A crawler lines pipes with a spray drum, which is raised on four links. This part joins drum and links.

Positions in mm from the drum's rear end, heights from its axis:
- Drum: Ø96 tube, 305 long. With all it carries, 14 kg.
- Two 10 mm band clamps, at 37.5 and 152.5, go round drum and cradle.
- Links: outside, on pins with M8 ends, 61 below the axis at 46.9 and 252.9. The pins seat on faces 84 apart, with nuts inside.
- Two cross bars with M4 ends, 61 below at 22 and 225.
- Four Ø8 drain tubes point straight down from the drum at 214.8/235/249.3/270.3.
- When lowered, the chassis lid is 76 below the axis.
- Wet, with drips of resin and isocyanate. Hands reach in. 20 a year.

Sheet suits this shape: one blank of 3 mm 304, cut by laser and bent three times into a shallow V with two upright legs. Stainless stands the wet and the chemical drips.

The V slopes 25° to each side, so the drum rests on two lines, 48 × sin 25° = 20 mm from the middle, whatever its exact diameter. The legs are 84 apart outside and end 71 below the axis, 5 short of the lid. They take the 8.4 mm holes for the pins and the 4.5 mm holes for the cross bars.

Three pairs of notches cut through the leg bends; the first two let the bands pass close round the web. Four windows, 11 long and 22 wide, clear the drain tubes and stop short of the two lines that carry the drum. The legs' lower corners are rounded by 3 and all edges tumbled for the hands.

The part in FreeCAD (millimetres):

```python
"""Cradle. The origin is on the drum's axis at its rear end: x is up, y across, z forward along the drum."""

import math
import FreeCAD as App
import Part
from FreeCAD import Vector

PIVOT_X = 133
PIVOT_PITCH = 206
LINK_L = 225
LINK_ANGLE = 67.5
CRADLE_HALF, CRADLE_T, CRADLE_Z, CRADLE_SLOPE, CRADLE_LEG = 42, 3, (5, 287), 25, 71
NOTCHES, NOTCH_W, NOTCH_LEG, NOTCH_HALF = (45, 145, 245), 26, 45, 27
TIES = (22, 225)
CRADLE_CORNER = 3
DRAIN_WINDOW = (11, 11)  # length and half width of the cradle's opening round each drain tube
UPPER_X = PIVOT_X - LINK_L * math.cos(math.radians(LINK_ANGLE))
DRUM_DROP = 61
DRUM_R = 48
BORE_STEP = 248
ROTOR_STEP = 251
DRAINS = [(213.5, 216.15), (233.7, 242.5), (BORE_STEP, ROTOR_STEP), (269, 271.65)]  # start and end of each leak room in the drum; a drain tube leads down from each
DRAIN_Z = [start + 1.3 for start, _ in DRAINS]
CLEAR = {3: 3.4, 4: 4.5, 5: 5.5, 6: 6.6, 8: 9}
Y = Vector(0, 1, 0)
Z = Vector(0, 0, 1)


def outline(points, z):
    """A polygon at height z. A third number at a corner rounds it."""
    corners = [Vector(p[0], p[1], z) for p in points]
    edges, ends = [], []
    for i, corner in enumerate(corners):
        size = points[i][2] if len(points[i]) > 2 else 0
        if not size:
            ends.append((corner, corner))
            continue
        u = (corners[i - 1] - corner).normalize()
        v = (corners[(i + 1) % len(corners)] - corner).normalize()
        angle = u.getAngle(v) / 2
        reach = size / math.tan(angle)
        middle = corner + (u + v).normalize() * (size / math.sin(angle) - size)
        ends.append((corner + u * reach, corner + v * reach))
    for i, (start, stop) in enumerate(ends):
        if len(points[i]) > 2:
            corner = corners[i]
            u, v = (start - corner).normalize(), (stop - corner).normalize()
            angle = u.getAngle(v) / 2
            size = points[i][2]
            middle = corner + (u + v).normalize() * (size / math.sin(angle) - size)
            edges.append(Part.Arc(start, middle, stop).toShape())
        edges.append(Part.LineSegment(stop, ends[(i + 1) % len(ends)][0]).toShape())
    return Part.Face(Part.Wire(edges))


SIDES = (-1, 1)
SLOPE = math.radians(CRADLE_SLOPE)
CRADLE_PIVOTS = [UPPER_X + k * PIVOT_PITCH for k in (0, 1)]


def web(y, under=0):
    """Height of the cradle's V at y, on its top face or so far under it."""
    return abs(y) * math.tan(SLOPE) - (DRUM_R + under) / math.cos(SLOPE)


NOTCH_EDGE = Vector(web(NOTCH_HALF), NOTCH_HALF, 0)
NOTCH_NORMAL = Vector(-math.cos(SLOPE), math.sin(SLOPE), 0)
CRADLE_HOLES = [(d, z) for d, places in ((8.4, CRADLE_PIVOTS), (CLEAR[4], TIES)) for z in places]

r, inner = CRADLE_T, CRADLE_HALF - CRADLE_T
half = [(web(CRADLE_HALF), CRADLE_HALF, 2 * r), (-CRADLE_LEG, CRADLE_HALF), (-CRADLE_LEG, inner), (web(inner, r), inner, r)]
section = [(web(0), 0, r), *half, (web(0, r), 0, 2 * r), *[(p[0], -p[1], *p[2:]) for p in half[::-1]]]
a, b = NOTCH_EDGE - NOTCH_NORMAL * 12, NOTCH_EDGE + NOTCH_NORMAL * 4
notch = [(a.x, a.y), (b.x, b.y), (-NOTCH_LEG, inner - 1), (-NOTCH_LEG, CRADLE_HALF + 1), (a.x, CRADLE_HALF + 1)]
end = [Vector(web(DRAIN_WINDOW[1]), DRAIN_WINDOW[1], 0) + NOTCH_NORMAL * k for k in (-1, 4 * r)]
opening = [(p.x, s * p.y) for s in SIDES for p in end[::s]]

cradle = outline(section, CRADLE_Z[0]).extrude(Z * (CRADLE_Z[1] - CRADLE_Z[0]))
# the short edges at the ends of the legs
corners = [e for e in cradle.Edges if abs(e.CenterOfMass.x + CRADLE_LEG) < 0.01 and e.Length < CRADLE_T + 0.01]
cradle = cradle.makeFillet(CRADLE_CORNER, corners)

cutters = []
for z in DRAIN_Z:
    cutters.append(outline(opening, z - DRAIN_WINDOW[0] / 2).extrude(Z * DRAIN_WINDOW[0]))
for z in NOTCHES:
    for s in SIDES:
        cutters.append(outline([(x, s * y) for x, y in notch], z - NOTCH_W / 2).extrude(Z * NOTCH_W))
# each hole goes through both legs
for d, z in CRADLE_HOLES:
    cutters.append(Part.makeCylinder(d / 2, 2 * CRADLE_HALF + 2, Vector(-DRUM_DROP, -CRADLE_HALF - 1, z), Y))
for cutter in cutters:
    cradle = cradle.cut(cutter)

result = cradle.removeSplitter()
Part.show(result)
```
